Every gauge head needs its type, serial number and port size on it, legible for its whole life. We make 5,000 a year.

The place for it is the steel tube of the body, 17.3 ±0.1 mm in diameter. Counted from the flange's seal face, the tube is straight from 5.0 to 29.4 mm, with a small radius at each end that the marking must not ride up on. A hand holds the tube when the head is fitted, and the user wipes the head with alcohol. The electronics unit slides over collars 20.6 mm across, just beyond the tube, so stay below that diameter.

The head works at 10 to 40 °C, but is baked now and then at 150 °C with the marking in place.

Serial numbers change from head to head, so a printed self-adhesive label is simpler than marking the finished tube. It is a plain rectangle of polyester film, cut on a steel-rule die.

It is 9.8 mm high, well within the 24.4 mm of straight tube, so it can be placed clear of both radii. It wraps 353° round the tube, about 53 mm. The 7° left open are a 1.1 mm seam, which keeps the ends from overlapping in a step that a thumb or a wipe could lift. A 358° wrap, with a seam of 0.3 mm, is too long: the tube's tolerance moves its girth by 0.3 mm and a steel-rule die cuts to about ±0.4 mm, so the ends can overlap by 0.4 mm. The 1.1 mm seam still stays open by 0.3 mm on the thinnest tube with the longest label.

At 0.1 mm thick it brings the tube to 17.5 mm, far below the collars.

Polyester stands alcohol, but 150 °C is near the limit for the film and its adhesive. That has to be tested over repeated bakes before the label is released.

CAD program (FreeCAD, mm):

```python
"""Label, as it lies on the tube. z = 0 is its lower edge, not the flange's seal face."""

import FreeCAD as App
import Part
from FreeCAD import Vector

TUBE_D = 17.3
LABEL_T = 0.1
LABEL_H = 9.8
LABEL_WRAP = 353  # degrees; the seam stays open whatever the tube's and the die's tolerances

r_in = TUBE_D / 2
r_out = r_in + LABEL_T

profile = Part.Face(Part.makePolygon([
    Vector(r_in, 0, 0),
    Vector(r_out, 0, 0),
    Vector(r_out, 0, LABEL_H),
    Vector(r_in, 0, LABEL_H),
    Vector(r_in, 0, 0),
]))
label = profile.revolve(Vector(0, 0, 0), Vector(0, 0, 1), LABEL_WRAP)

result = label
Part.show(result)
```
